- Carries the forward bearing inside a sealed underwater motor.
- Datum: the mouth of the aluminium motor housing, measured inward on the shaft's axis.
- The housing has a 52 mm bore from 9 to 19 mm, then a shoulder down to 50 mm. The cap's spigot ends at 8.8 mm; the windings begin at 21 mm.
- The bearing is 28 mm outside and 8 mm wide, and sits from 11 to 19 mm. It goes in from the winding side.
- A spring preloads it toward the mouth with 60 N, and the propeller adds 48 N: 108 N in all.
- Three motor wires must pass, each in a 7.2 mm insulating bush with a 9 mm collar.
- The motor warms up in use; the space is dry. 120 a year.

Bearing and housing must stay concentric as the motor warms, so the shield is aluminium like the housing and expands with it. I turn the rim and the bearing seat in one chucking to keep them true to each other.

It is a disc 10 mm thick, which fills the 52 mm bore and stops 2 mm short of the windings. The rim is 52.04 mm across, for a light press fit.

The seat is 28.01 mm across and 8 mm deep. Behind it, a 2 mm lip with a 23 mm opening takes the 108 N from the bearing's outer ring.

Three 7 mm wire holes lie on a 20 mm radius, 120° apart. That leaves about 2.5 mm of metal both to the bearing seat and to the rim, and the holes squeeze the bushes by 0.2 mm.

The part in OpenSCAD (millimetres):

```openscad
// End shield. z runs inward from its face toward the housing's mouth, which lies 9 mm inside that mouth.

$fn = 96;

mouth_l = 9;
shield_d = 52;
shield_to = 19;
bearing_d = 28;
bearing_w = 8;
wire_hole_d = 7;
wire_hole_r = 20;
rim_chamfer = 0.4;
eps = 0.01;

length = shield_to - mouth_l;

// Half of the shield's section, as radius and height.
module half_section() {
    outer_r = shield_d / 2 + 0.02;
    seat_r = (bearing_d + 0.01) / 2;
    bore_r = (bearing_d - 5) / 2;

    polygon([
        [bore_r, 0],
        [outer_r, 0],
        [outer_r, length - rim_chamfer],
        [outer_r - rim_chamfer, length],
        [seat_r + rim_chamfer, length],
        [seat_r, length - rim_chamfer],
        [seat_r, length - bearing_w],
        [bore_r, length - bearing_w]
    ]);
}

module wire_holes() {
    for (k = [0 : 2])
        rotate([0, 0, 120 * k])
            translate([wire_hole_r, 0, -eps])
                cylinder(d = wire_hole_d, h = length + 2 * eps);
}

difference() {
    rotate_extrude() half_section();
    wire_holes();
}
```
